- Two legs hold a truck's load backrest upright on its fork carrier. This is one of them; 300 a year.
- x runs forward, z up from the floor.
- Carrier: front face at x 1,275, from z 395 to 488. It has two M12 threads for each leg, at z 420 and 460.
- Backrest: its lower cross-bar, x 1,260 to 1,320, has its underside at z 690.
- Pallets rest against the forks at x 1,320. Nothing on the leg may stand beyond that.
- Worst load: the truck pushes a jammed pallet with its backrest. Each leg then takes 6 kN rearward, acting at z 962.
- The backrest must come off for transport.

Pushed rearward, the leg bends over the carrier's upper edge at z 488. The lever is 474 mm, so the moment is 6 kN x 0.474 m = 2.84 kN m.

Only 45 mm lie between carrier and pallet. I use 40 of them and leave 5. With 50 width the section gives 2,840,000 / 13,333 = 213 MPa, against about 345 for S355 of this thickness. At 30 deep it would reach 379 MPa and bend for good.

A solid flat bar has this section already, so the leg is sawn to 295 and drilled. It runs from z 395, the foot of the carrier's face, to the cross-bar at z 690, where it is welded.

The screw heads are countersunk, since they too must stay behind the pallet. The lower screw pulls hardest, about 36 kN, which an M12 of class 10.9 holds.

CAD program (build123d, mm):

```python
"""Backrest leg. Its screws are sunk, behind the forks' faces. The two legs bear the reach cylinder's rated push on the middle of the backrest."""

from math import acos, sin, tan
from build123d import *

LENGTH = 2470
FORK_L = 1150
FORK_T = 45
FORK_X = LENGTH - FORK_L
CARRIER_T = 40
CARRIER_X = FORK_X - FORK_T - CARRIER_T
REST_SILL = 690
REST_LEG = (40, 50)
REST_LEG_Y = 95


def grid(du, dv, at=(0, 0)):
    return sorted({(at[0] + a * du / 2, at[1] + b * dv / 2) for a in (-1, 1) for b in (-1, 1)})


REST_BOLTS = grid(2 * REST_LEG_Y, 40, (0, 440))


def across(x):
    """Sketched in y and z; faces forward."""
    return Plane.YZ.offset(x)


def path(points, closed=False):
    """Straights and arcs through corners (u, v) or (u, v, radius)."""
    corners, spans = [Vector(p[0], p[1]) for p in points], []
    for k, (p, here) in enumerate(zip(points, corners)):
        if len(p) < 3 or not p[2]:
            spans.append((here, None, here))
            continue
        a, b = (corners[k - 1] - here).normalized(), (corners[(k + 1) % len(corners)] - here).normalized()
        half = acos(a.dot(b)) / 2
        spans.append((here + a * (p[2] / tan(half)), here + (a + b).normalized() * (p[2] / sin(half) - p[2]), here + b * (p[2] / tan(half))))
    edges = []
    for k, (start, middle, end) in enumerate(spans):
        if middle is not None:
            edges.append(Edge.make_three_point_arc(start, middle, end))
        onward = spans[(k + 1) % len(spans)][0]
        if (closed or k + 1 < len(spans)) and (onward - end).length > 1e-6:
            edges.append(Edge.make_line(end, onward))
    return Wire(edges)


def poly(*points):
    area = sum(a[0] * b[1] - b[0] * a[1] for a, b in zip(points, points[1:] + points[:1]))
    return Face(path(points if area > 0 else points[::-1], closed=True))


def rect(u0, u1, v0, v1, r=0):
    return poly((u0, v0, r), (u1, v0, r), (u1, v1, r), (u0, v1, r))


def disc(d, at=(0, 0)):
    return Face(Wire.make_circle(d / 2, Plane((at[0], at[1], 0))))


def drill(plane, spots, d, depth):
    """Holes from the plane, against its normal; with a negative depth, along it."""
    extrude([plane * disc(d, at) for at in spots], -depth, mode=Mode.SUBTRACT)


def sink(plane, spots, d, way=1):
    """90 degree countersinks, d across."""
    with Locations(*[Location(plane) * Pos(*at) * Rot(0 if way > 0 else 180, 0, 0) * Pos(0, 0, -(d - 1) / 4) for at in spots]):
        Cone(0.5, d / 2, (d - 1) / 2, mode=Mode.SUBTRACT)


(depth, width), spots = REST_LEG, [(0, z) for y, z in REST_BOLTS if y > 0]
face = across(CARRIER_X + CARRIER_T + depth)
with BuildPart() as p:
    extrude(face * rect(-width / 2, width / 2, 395, REST_SILL), -depth)
    drill(face, spots, 13.5, depth)
    sink(face, spots, 26.88)

result = p.part
```
